A robot arm's weight is balanced by an oil cylinder that pulls. Where the rod leaves the cylinder's front block, a part is needed that keeps the rod seal in, guides the rod, and holds the end of a rubber bellows.

- Rod: 31.94 mm, hard-chromed, about 250 mm of stroke. Its axis is the datum.
- Seal: 32 × 42 × 7 mm, in a recess 7.5 mm deep in the block's flat front face. It must be replaceable from the front.
- The front face is 100 mm wide.
- Oil pressure reaches 177 bar in use; a rupture disc opens at 280 bar. Gas accumulators keep the oil at 110 bar or more even when the robot is switched off.
- The bellows' cuff has a 44 mm bore, is 14 mm long, and is clamped by a 7 mm band.
- Chips and coolant outside.

Sixty are needed a year.

The part is round and slides on chrome, so I turn it from cast-iron bar, whose graphite helps when the oil film is thin.

A 90 mm flange, 10 mm thick, covers the seal's recess and stays within the 100 mm face. A 44 mm spigot, 14 mm long, takes the bellows' cuff and makes the guide 24 mm long in all. The 32 mm bore leaves 0.06 mm for the rod, so that the seal has hardly any gap to be pressed into. The bore's inner edge, right behind the seal, stays sharp, broken by 0.1 mm at most. A 0.5 mm chamfer would open the gap to over 0.5 mm just there, and the oil would press the seal into it and wear its heel away.

At 280 bar the oil pushes on the ring between 32 and 42 mm: 581 mm² × 28 MPa = 16.3 kN. Four M6 screws on a 76 mm circle take 4.1 kN each, about 200 MPa in the thread. Bending across a diameter comes to about 76 MPa, which cast iron bears. The screws must never be undone under pressure: at 110 bar the oil still pushes with 581 mm² × 11 MPa = 6.4 kN, and would throw out gland and seal. To change the seal, prop the arm, let the oil out through the block's filling coupling until the gauge reads zero, and take the eye and the bellows off the rod. Then undoing the four screws frees the seal to the front.

CAD program (FreeCAD, mm):

```python
"""Gland."""

import math
import FreeCAD as App
import Part
from FreeCAD import Vector

CLEAR = {3: 3.4, 4: 4.5, 5: 5.5, 6: 6.6, 8: 9, 10: 11, 12: 13.5, 16: 17.5, 20: 22, 24: 26}
ROD_D = 32
GLAND_T = 10
GLAND_BOLTS = (4, 6, 76)  # count, size, pcd


def polar(r, angle):
    return r * math.cos(math.radians(angle)), r * math.sin(math.radians(angle))


def ring(bolts, z=0, start=0.5):
    count, size, pcd = bolts
    return [Vector(*polar(pcd / 2, (k + start) * 360 / count), z) for k in range(count)]


def turned(profile):
    """Revolves (radius, height) corners about z."""
    points = [Vector(r, 0, z) for r, z in profile]
    face = Part.Face(Part.makePolygon(points + points[:1]))
    return face.revolve(Vector(0, 0, 0), Vector(0, 0, 1), 360)


def clearance(points, size, wall):
    return [Part.makeCylinder(CLEAR[size] / 2, wall + 2, p + Vector(0, 0, 1), Vector(0, 0, -1)) for p in points]


GLAND_CUFF_R = 22
GLAND_OUTSIDE = [(GLAND_CUFF_R - 1, GLAND_T + 14), (GLAND_CUFF_R, GLAND_T + 13), (GLAND_CUFF_R, GLAND_T), (44, GLAND_T), (45, GLAND_T - 1), (45, 0)]
# The bore's edge at z = 0 backs the seal: it stays sharp, broken by 0.1 mm at most
GLAND_INSIDE = [(ROD_D / 2, 0), (ROD_D / 2, GLAND_T + 14)]
GLAND_CUTS = clearance(ring(GLAND_BOLTS, GLAND_T), GLAND_BOLTS[1], GLAND_T)
outline = GLAND_OUTSIDE + GLAND_INSIDE

result = turned(outline).cut(GLAND_CUTS)
Part.show(result)
```
